Copper contacts in a 400 A fuse switch grip a 6 mm thick blade between two leaves, and because warm copper relaxes, this spring has to supply the grip: about 93 N on each leaf, in air at up to 40 °C. With the blade in place its ends press toward each other in two round recesses, 3 mm across and 0.7 mm deep, whose floors are 9.16 mm apart; from the line through these recesses, it crosses to the other leaf 20.1 mm nearer the contact's foot and 11.2 mm toward the blade's end, in notches 3.6 mm wide and 3 mm deep. Between recess and notch it must stay outside the leaves, which measure up to 16.9 mm over their outer faces there; six contacts to a switch make 120,000 springs a year.

An open ring of round wire reaches both recesses from outside and needs no fastening: its ends sit in the leaves and its back lies in the notches. At 120,000 a year it is bent on a wire machine.

The back lies 23 mm from the ends, so it bends under 93 x 23 = 2,140 Nmm. Wire of 2.8 mm has a section modulus of 2.16 mm³, which gives about 990 MPa. On the inside of the 6 mm bends the curvature adds about a fifth, so only spring steel will do. The two bends at the back are made tighter than the fitted shape, so that the ends press inward.

The sides stand 26.6 mm apart between wire centres and clear the leaves by 3.4 mm. The last 2.7 mm of each end is straight and enters its recess squarely, with a 0.3 mm chamfer. The coat is zinc flake, since electroplating can make such hard wire brittle.

CAD program (build123d, mm):

```python
"""Jaw spring. Open ring whose ends sit in recesses of the leaves"""

from build123d import *

BLADE_T = 6
JAW_T = 2.28
SEAT_DEPTH = 0.7
WIRE = 2.8
WIRE_R = 6
WIRE_TIP = 0.3
SPRING_END = 2.7
SPRING_REACH = 23
SPRING_X = BLADE_T / 2 + JAW_T - SEAT_DEPTH

side = SPRING_X + SPRING_END + WIRE_R
with BuildPart() as spring:
    with BuildLine():
        FilletPolyline((SPRING_X, 0), (side, 0), (side, SPRING_REACH), (-side, SPRING_REACH), (-side, 0), (-SPRING_X, 0), radius=WIRE_R)
    with BuildSketch(Plane.YZ.offset(SPRING_X)):
        Circle(WIRE / 2)
    sweep()
    chamfer(spring.faces().filter_by(GeomType.PLANE).edges(), WIRE_TIP)

result = spring.part
```
